Design the fixing point that joins a drone's plastic cover to its deck, at four places on each aircraft (2,400 a year). The deck is a 2.5 mm aluminium plate with a 3.4 mm hole for an M3 screw from below, 10 mm behind the cover's inner face. The cover's wall is 2.4 mm thick there and leans inward by 3 degrees as it rises; its own 3.4 mm hole lies 5 mm above the deck and, at all four places, 8 mm to the left of the deck's hole as seen from outside. The cover comes off often for service, in a wet and dusty place, and the only loads are its own weight and the wind.

Two M3 screws at nearly right angles have to find thread in one small piece, and one of them is undone again and again. That speaks for metal threads, so I saw the block from 6061 bar, then drill and tap it.

It is 16 mm wide, 15 mm deep and 10 mm high. The front is sawn to 3 degrees, so that the cover's wall lies flat on it and isn't bent by its screw; that screw's hole is square to the sloping face. The two holes are 8 mm apart sideways, which leaves 5 mm of metal between them, so both can run right through and be tapped without a blind end. An M3 x 12 screw from below passes the 2.5 mm deck and has 9.5 mm in the block's 10 mm.

The model, in CadQuery:

```python
"""Canopy block. Takes a canopy screw; its front is sawn to the lean of the wall."""

import math
import cadquery as cq

CANOPY_DRAFT = 3
BLOCK_W = 16
BLOCK_H = 10
BLOCK_L = 15
BLOCK_OFFSET = 4
BLOCK_SCREW = 10


def tan(degrees):
    return math.tan(math.radians(degrees))


CANOPY_SCREW = cq.Plane(
    origin=(-BLOCK_OFFSET, 0, BLOCK_H / 2), xDir=(1, 0, 0), normal=(0, -1, tan(CANOPY_DRAFT))
)  # in a block's frame, Z out through the wall

lean = BLOCK_H / 2 * tan(CANOPY_DRAFT)
block = (
    cq.Workplane("YZ")
    .polyline([(-lean, 0), (BLOCK_L, 0), (BLOCK_L, BLOCK_H), (lean, BLOCK_H)])
    .close()
    .extrude(BLOCK_W / 2, both=True)
)
block = block.cut(
    cq.Workplane("XY").moveTo(BLOCK_OFFSET, BLOCK_SCREW).circle(1.5).extrude(1.5 * BLOCK_H, both=True)
)
block = block.cut(cq.Workplane(CANOPY_SCREW).circle(1.5).extrude(1.5 * BLOCK_L, both=True))

result = block
```
